A vial rack with 26 places turns on an upright shaft, and its controller counts motor steps from one known angle. This part turns with the shaft and marks that angle for a fork light barrier. The fork's slot is 6 mm wide and reaches from 26 to 34 mm from the shaft's axis.

The shaft's lower end has an M4 thread in its centre. Two 2 mm pins, one round and one relieved, stand 1.4 mm proud of it on a 4 mm radius, at 120° and 240° from the direction of the fork at origin. A motor bracket at the same level begins 35 mm from the axis. The load is negligible and the place is dry; 500 a year are required.

The light barrier needs an opaque rim with one gap. A 64 mm disc reaches 6 mm into the fork, stays 2 mm off the slot's floor and clears the motor bracket by 3 mm. At 1.5 mm thick it has 2.25 mm free on each side and covers the 1.4 mm pins.

The gap is an open slit, 2 mm wide and 5 mm deep. One rack place is 13.8°, or about 7 mm at that radius, so the slit cannot be mistaken for a neighbouring place.

The disc is laser-cut from stainless 304 sheet. The two pin holes are reamed to 2.01 mm in a jig that takes the disc by its slit, which ties the signal's angle to the pins. Because the pins are not opposite each other, the disc cannot go on half a turn out. A 4.2 mm centre hole takes the M4 screw.

The part in CadQuery (millimetres):

```python
"""Origin disc."""

from math import cos, radians, sin
import cadquery as cq

SMALL_DOWEL = (2, 6)  # ISO 2338
SNUG = 0.01
SHAFT_DOWEL_ANGLES, ORIGIN_DOWEL_R = (120, 240), 4  # hub and origin disc go on one way only
ORIGIN_DISC_R, ORIGIN_DISC_T, ORIGIN_SLIT = 32, 1.5, (2, 5)


def polar(r, angle):
    return r * cos(radians(angle)), r * sin(radians(angle))


ORIGIN_DOWELS = [polar(ORIGIN_DOWEL_R, a) for a in SHAFT_DOWEL_ANGLES]

slit = (
    cq.Workplane("XY")
    .box(ORIGIN_SLIT[1] + 1, ORIGIN_SLIT[0], ORIGIN_DISC_T, centered=(False, True, False))
    .edges("|Z")
    .fillet(0.5)
    .translate((ORIGIN_DISC_R - ORIGIN_SLIT[1], 0, 0))
)

result = (
    cq.Workplane("XY")
    .circle(ORIGIN_DISC_R)
    .circle(2.1)
    .pushPoints(ORIGIN_DOWELS)
    .circle((SMALL_DOWEL[0] + SNUG) / 2)
    .extrude(ORIGIN_DISC_T)
    .cut(slit)
)
```
